At the nose of a 190 g quadcopter, this piece holds a 20 mm wide camera and shields it in a crash. Take the datum midway between its two front fixings, on the guard's top face. Those fixings are 2.9 mm round necks at x = ±9.7 mm that end 3 mm up, under M2 screw heads; below them, hexagons 4 mm across corners stand 1 mm proud of the guard. A third M2 screw enters a plate 32 mm behind and 13 mm above the datum.

The camera turns on M2 side screws 16.5 mm behind and 8.7 mm above the datum, from level to 35 degrees up. With clearance it needs 14.6 mm above the pivot, 2.4 mm behind it and a swept radius of 18.6 mm. The maker needs 2,000 a year and cannot print elastomers.

A blow can come from any side, so I sinter the cage in PA12, which is nearly as strong across its layers as along them, though across them it breaks at less stretch. The form is a hoop, 23.8 mm wide outside and 20.4 mm inside, which leaves 1.7 mm side walls and 0.2 mm beside the camera.

The roof is 2 mm thick and rises 25 degrees toward the nose, following the camera as it tilts up. Nylon will not stretch round the body, so I cut the volume that the camera sweeps under the roof out of the inside; this thins the roof to about 1.2 mm along its middle and about 0.8 mm at its front shoulders, and the wall behind the camera to about 1 mm. Its front lip, trimmed level on top, tapers to a thin edge.

The front foot is 3 mm thick. It is recessed over the hexagons and bored 3.1 mm round the necks, so the screws close on metal and do not squeeze the print. At the back, a 2 mm lug with a rib reaches the plate's screw. Two ears rise behind the roof, hollowed in front.

CAD program (build123d, mm):

```python
"""Camera cage. The nose points to -y and +z is up; the brief's datum lies at (0, -57.5, 21)."""

from functools import cache
from build123d import *

POST_R = 25.5  # from the origin forward to the rear screw
CAGE_SCREW_X, CAGE_SCREW_Y = 9.7, -57.5
M2_HEAD_D = 3.8
PRINT_CLEAR = 2.3  # for M2 in printed pieces
CAGE_SCREWS = [(CAGE_SCREW_X, CAGE_SCREW_Y), (-CAGE_SCREW_X, CAGE_SCREW_Y)]
GUARD_TOP = 21
BOSS_D = 5.8
STANDOFF_L = 11
CAGE_NECK_D = 2.9
CAGE_NECK_L = 2
CAGE_KEY_PLAY = 0.1
CAGE_KEY_BORE = 4.3
PLATE_Z, PLATE_T = GUARD_TOP + STANDOFF_L, 2
PLATE_TOP = PLATE_Z + PLATE_T
CAGE_W, CAGE_BORE_W = 23.8, 20.4  # takes a 20 mm camera
CAGE_FOOT_T, CAGE_TILT, CAGE_EDGE_R = 3, 25, 0.5
CAGE_OUTER_R = 7
CAGE_ROOF = [(CAGE_W / 2, 23.6, 4), (9.5, 27.2, 2)]  # shoulder and eaves, square to the tilted axis
CAGE_CEILING = [(CAGE_BORE_W / 2, 25.2, 3.4)]
CAGE_SIDE = [(-55.5, GUARD_TOP, 0), (-55.5, 24, 0), (-53.4, 25.5, 1.5), (-56.2, 31, 0.8), (-50.8, 33.4, 3), (-45.2, 44.2, 2.5), (-47.4, 48, 0.8), (-45.8, 49.7, 1),
             (-32, 49.7, 0), (-29, 37.5, 2), (-39.3, 26.6, 4), (-42.5, GUARD_TOP, 0)]
CAGE_BACK_Y, CAGE_BACK_Z, CAGE_LUG_T, CAGE_LUG_W = -32, 36.4, 2, 5.6
CAGE_EAR = [(37.5, 3.6, 11.6, -35, -29.1), (45, 2.7, 10.1, -36.6, -29.9), (50.8, 5.2, 6.8, -33.1, -31.7)]  # z, x from and to, y from and to
CAGE_POCKET = [(3.6, 40.3, 0.6), (7.6, 37.4, 0.6), (8.4, 42.6, 0.6), (5.2, 43.2, 0.6)]
CAGE_PIVOT_Y, CAGE_PIVOT_Z = -41, 29.7
CAMERA_R, CAMERA_TOP, CAMERA_BACK, CAMERA_REACH, CAMERA_TILT = 2, 14.6, 2.4, 18.6, 35  # the room that a body of 20 x 19.5 x 14 sweeps about the pivot, from level to full tilt
CAGE_EAR_HOLLOW, CAGE_EAR_HOLLOW_Y = [(4.6, 45.4, 0.3), (8.6, 45.4, 0.3), (6.1, 50, 0.3)], -32.6
CAGE_DENT_X, CAGE_DENT_Y, CAGE_DENT_D, CAGE_DENT_H, CAGE_FOOT_HOLLOW = 2.5, -52.6, 3.8, 0.4, 1.8
ON_FLOOR = (Align.CENTER, Align.CENTER, Align.MIN)


def level(z):
    return Plane.XY.offset(z)


def outline(corners):
    """A polygon from (x, y, corner radius)."""
    with BuildSketch() as sketch:
        area = sum(a[0] * b[1] - b[0] * a[1] for a, b in zip(corners, corners[1:] + corners[:1]))
        Polygon(*[c[:2] for c in (corners if area > 0 else corners[::-1])], align=None)
        for x, y, radius in corners:
            if radius:
                fillet(sketch.vertices().sort_by_distance((x, y, 0))[0], radius)
    return sketch.sketch


def both_sides(half):
    return half + [(-x, y, r) for x, y, r in reversed(half) if x]


def cage_section(roof, floor_z, corner_r):
    """The hoop's outside or inside: a level trough under a roof that rises toward the nose."""
    half = roof[0][0]
    with BuildPart() as section:
        with BuildSketch(Plane.XZ):
            add(outline(both_sides([(half, floor_z, corner_r), (half, 60, 0)])))
        extrude(amount=70)
        with BuildSketch(Plane.XZ.rotated((-CAGE_TILT, 0, 0))):
            add(outline(both_sides([(half, -20, 0), *roof])))
        extrude(amount=80, mode=Mode.INTERSECT)
    return section.part


def camera_room():
    """All that the camera sweeps: it lies in the trough when level, and under the ceiling at full tilt."""
    floor = GUARD_TOP + CAGE_FOOT_T - CAGE_PIVOT_Z
    pivot = Plane((0, CAGE_PIVOT_Y, CAGE_PIVOT_Z), x_dir=(1, 0, 0), z_dir=(0, -1, 0))
    with BuildPart() as room:
        with BuildSketch(pivot.rotated((-CAMERA_TILT, 0, 0)).offset(-CAMERA_BACK)):
            add(outline(both_sides([(CAGE_BORE_W / 2, -20, 0), (CAGE_BORE_W / 2, CAMERA_TOP, CAMERA_R)])))
        extrude(amount=30)
        with BuildSketch(pivot.offset(-20)):
            add(outline(both_sides([(CAGE_BORE_W / 2, floor, CAMERA_R), (CAGE_BORE_W / 2, 40, 0)])))
        extrude(amount=50, mode=Mode.INTERSECT)
        with Locations(pivot):
            Cylinder(CAMERA_REACH, CAGE_W, rotation=(0, 90, 0), mode=Mode.INTERSECT)
    return room.part


@cache
def make_camera_cage():
    floor_z = GUARD_TOP + CAGE_FOOT_T
    with BuildPart() as room:
        add(cage_section(CAGE_CEILING, floor_z, CAMERA_R))
        with Locations((0, CAGE_BACK_Y, CAGE_BACK_Z)):  # the back wall stays
            Box(CAGE_W, 20, 20, align=(Align.CENTER, Align.MIN, Align.MIN), mode=Mode.SUBTRACT)
    with BuildPart() as ear:
        for z, x0, x1, y0, y1 in CAGE_EAR:
            with BuildSketch(level(z)):
                add(outline([(x0, y0 * 0.3 + y1 * 0.7, 0.3), (x1 * 0.8 + x0 * 0.2, y0, 0.3), (x1, y0 * 0.4 + y1 * 0.6, 0.3), (x1 - 0.3, y1, 0.2), (x0 + 0.2, y1, 0.2)]))
        loft()
        with BuildSketch(Plane.XZ.offset(-CAGE_EAR_HOLLOW_Y)):  # each ear is hollow in front
            add(outline(CAGE_EAR_HOLLOW))
        extrude(amount=6, mode=Mode.SUBTRACT)
    with BuildPart() as cage:
        add(cage_section(CAGE_ROOF, GUARD_TOP, CAGE_OUTER_R))
        with BuildSketch(Plane.YZ):
            add(outline(CAGE_SIDE))
        extrude(amount=CAGE_W, both=True, mode=Mode.INTERSECT)
        fillet((cage.edges() - cage.edges().filter_by(Axis.X)).filter_by_position(Axis.Z, floor_z + 1.6, 60).filter_by_position(Axis.Y, -70, CAGE_PIVOT_Y - 3.5), CAGE_EDGE_R)  # front rim
        add([ear.part, ear.part.mirror(Plane.YZ)])
        add(room.part, mode=Mode.SUBTRACT)
        with BuildSketch(Plane.XZ.offset(-CAGE_BACK_Y)):  # hollows under the ears
            add(outline(CAGE_POCKET))
            mirror(about=Plane.YZ)
        extrude(amount=-0.8, mode=Mode.SUBTRACT)
        with BuildSketch(level(GUARD_TOP)):  # foot
            with Locations((0, CAGE_SCREW_Y)):
                SlotCenterToCenter(2 * CAGE_SCREW_X, BOSS_D)
            with Locations((0, CAGE_SCREW_Y + BOSS_D / 2)):
                Rectangle(2 * CAGE_SCREW_X - BOSS_D / 2, BOSS_D / 2)
            with Locations((0, CAGE_SCREW_Y - BOSS_D / 2 + CAGE_FOOT_HOLLOW - 20)):
                Circle(20, mode=Mode.SUBTRACT)
        extrude(amount=CAGE_FOOT_T)
        with BuildSketch(level(PLATE_TOP)):  # lug on the plate's nose, and its rib
            with Locations((0, (CAGE_BACK_Y - POST_R) / 2 + CAGE_LUG_W / 4)):
                SlotOverall(-POST_R - CAGE_BACK_Y + CAGE_LUG_W / 2, CAGE_LUG_W, rotation=90)
        extrude(amount=CAGE_LUG_T)
        with BuildSketch(Plane.YZ):
            Polygon((CAGE_BACK_Y + 0.4, PLATE_TOP + 1), (-POST_R - 2.4, PLATE_TOP + 1), (-POST_R - 2.8, 38), (CAGE_BACK_Y + 0.4, 44), align=None)
        extrude(amount=CAGE_LUG_W / 2 - 0.6, both=True)
        with Locations(*[(x, y, floor_z) for x, y in CAGE_SCREWS], (0, -POST_R, PLATE_TOP + CAGE_LUG_T)):
            Cylinder(PRINT_CLEAR / 2, CAGE_LUG_T, align=(Align.CENTER, Align.CENTER, Align.MAX), mode=Mode.SUBTRACT)
            Cylinder(M2_HEAD_D / 2 + 0.3, 10, align=ON_FLOOR, mode=Mode.SUBTRACT)
        with Locations(*[(x, y, GUARD_TOP) for x, y in CAGE_SCREWS]):
            Cylinder(CAGE_KEY_BORE / 2, CAGE_FOOT_T - CAGE_NECK_L, align=ON_FLOOR, mode=Mode.SUBTRACT)
            Cylinder(CAGE_NECK_D / 2 + CAGE_KEY_PLAY, CAGE_FOOT_T, align=ON_FLOOR, mode=Mode.SUBTRACT)
        add(camera_room(), mode=Mode.SUBTRACT)
        with Locations((CAGE_DENT_X, CAGE_DENT_Y, floor_z), (-CAGE_DENT_X, CAGE_DENT_Y, floor_z)):
            Cylinder(CAGE_DENT_D / 2, 2 * CAGE_DENT_H, mode=Mode.SUBTRACT)
        with BuildSketch(Plane.YZ):  # the camera's M2 pivot screws
            with Locations((CAGE_PIVOT_Y, CAGE_PIVOT_Z)):
                Circle(PRINT_CLEAR / 2)
        extrude(amount=CAGE_W, both=True, mode=Mode.SUBTRACT)
    return cage.part


result = make_camera_cage()
```
